Between a servo motor and a strain wave reducer, this piece centres both in a wrist casting and keeps the reducer's grease in. Heights run up from the reducer's face. The reducer is 138 mm across, with a 90 mm pilot 9 mm high, a 96 × 2 mm O-ring in a groove of its face round that pilot, twelve M6 screws on 125 mm that pass on into the casting, and two M4 on the same circle to hold the unit together. A 5 mm pin clocks it to the casting. The casting has a 100 mm bore through a 19 mm floor. The motor has a 50 mm pilot, four M5 on 70 mm, an O-ring round the pilot and a 30 mm shaft that must end level with the reducer's face. A key reaches a grease plug from the side at 20 mm. Peak torque is 228 N m. 60 a year.

Concentricity matters most, so the reducer's and the motor's seats are bored in one chucking, in 6061. The shaft's length fixes the height at 30 mm.

Below, an 8 mm rim of 138 mm lies between reducer and casting. Above it a 99.97 mm spigot enters the casting's bore, and an 84 mm boss carries the motor.

Inside, the reducer's seat is 10 mm deep for its 9 mm pilot. A 76 mm grease room follows up to 14 mm. The 16 mm of metal above it takes the M5 threads in 13.4 mm holes, so they stay blind and cannot leak. A 1.15 mm step round the motor's pilot squeezes the O-ring.

The M6 screws carry the torque by friction: at 7 kN each, 12 × 7,000 × 0.12 × 0.0625 = 630 N m. The pin is pressed into a 4.97 mm hole and only sets the angle.

CAD program (build123d, mm):

```python
"""Motor flange. Origin on the reducer's face. It centres motor and reducer and closes the grease room."""

from math import cos, radians, sin
from build123d import *

PITCH = {3: 0.5, 4: 0.7, 5: 0.8, 6: 1, 8: 1.25, 10: 1.5, 12: 1.75}  # ISO 261 coarse
CLEAR = {3: 3.4, 4: 4.5, 5: 5.5, 6: 6.6, 8: 9, 10: 10.5}
LEAD = 0.5  # lead-in chamfer


def ring(d, count, start=0):
    """Points evenly spaced on a bolt circle."""
    turns = [radians(start + 360 * k / count) for k in range(count)]
    return [(d / 2 * cos(t), d / 2 * sin(t)) for t in turns]


FIT = 0.03  # comes off the spigot, and off the pin's hole
REDUCER_D = 138
REDUCER_PILOT = 90
REDUCER_SPIGOT = 9
REDUCER_BOLTS = ring(125, 12, 15)
UNIT_BOLTS = ring(125, 2)  # two M4 keep reducer and motor flange together while the drive is lifted in
PEG_D = 5
DRIVE_PEG_ANGLE = 270
DRIVE_PEG = ring(125, 1, DRIVE_PEG_ANGLE)
RIM_T, WRIST_BORE, SPIGOT_H, BOSS_D, MOUNT_H, GREASE_D, GREASE_H, PLUG_Z = 8, 100, 26, 84, 30, 76, 14, 20
MOTOR_PILOT = 50
MOTOR_TAP = 11
MOTOR_BOLTS = ring(70, 4, 45)
MOTOR_SEAL_D = 54.2
MOTOR_SEAL_DEPTH = 1.15
TOP = (Align.CENTER, Align.CENTER, Align.MAX)
Y = Vector(0, 1, 0)
Z = Vector(0, 0, 1)


def facing(at, way, x=None):
    """A place at a point, its z axis along way."""
    return Location(Plane(at, z_dir=way, x_dir=x))


def above(points, z):
    return [facing((x, y, z), Z) for x, y in points]


def drill(places, d, depth):
    """Holes into the faces that the places stand on."""
    with Locations(*places):
        Cylinder(d / 2, depth, align=TOP, mode=Mode.SUBTRACT)


def core_depth(d, depth):
    return depth + 3 * PITCH[d]


def tap(places, d, depth):
    """Blind tapped holes."""
    drill(places, d, depth)
    drill(places, d - PITCH[d], core_depth(d, depth))


def chamfered(corners):
    """A turned profile (r, z); a third number is the chamfer at that corner."""
    points = []
    for k, (r, z, *size) in enumerate(corners):
        if not size:
            points.append((r, z))
            continue
        for other in (corners[k - 1], corners[(k + 1) % len(corners)]):
            way = Vector(other[0] - r, other[1] - z).normalized() * size[0]
            points.append((r + way.X, z + way.Y))
    return points


def outline(corners, plane=Plane.XY):
    """A face from its corners."""
    return plane * Face(Wire.make_polygon(corners))


def spin(corners, mode=Mode.ADD):
    """Revolves a profile (r, z) about z."""
    revolve(outline(chamfered(corners), Plane.XZ), Axis.Z, mode=mode)


MOUNT_OUTSIDE = [
    (BOSS_D / 2, MOUNT_H, LEAD),
    (BOSS_D / 2, SPIGOT_H),
    ((WRIST_BORE - FIT) / 2, SPIGOT_H, 1),
    ((WRIST_BORE - FIT) / 2, RIM_T),
    (REDUCER_D / 2, RIM_T, LEAD),
]
MOUNT_INSIDE = [
    (REDUCER_PILOT / 2, 0, 1),
    (REDUCER_PILOT / 2, REDUCER_SPIGOT + 1),
    (GREASE_D / 2, REDUCER_SPIGOT + 1),
    (GREASE_D / 2, GREASE_H),
    (MOTOR_PILOT / 2, GREASE_H),
]
GREASE_TAP = 10
GREASE_PORT = facing((0, WRIST_BORE / 2, PLUG_Z), Y)
MOUNT_STEP = [(MOTOR_SEAL_D / 2, MOUNT_H), (MOTOR_SEAL_D / 2, MOUNT_H - MOTOR_SEAL_DEPTH), (MOTOR_PILOT / 2, MOUNT_H - MOTOR_SEAL_DEPTH, 0.2)]

with BuildPart() as flange:
    spin([*reversed(MOUNT_STEP), *MOUNT_OUTSIDE, (REDUCER_D / 2, 0, LEAD), *MOUNT_INSIDE])
    drill(above(REDUCER_BOLTS, RIM_T), CLEAR[6], RIM_T)
    drill(above(UNIT_BOLTS, RIM_T), 4, RIM_T)
    drill(above(DRIVE_PEG, RIM_T), PEG_D - FIT, RIM_T)
    tap(above(MOTOR_BOLTS, MOUNT_H), 5, MOTOR_TAP)
    tap([GREASE_PORT], 6, GREASE_TAP)
    drill([GREASE_PORT], 5, WRIST_BORE / 2)

result = flange.part
```
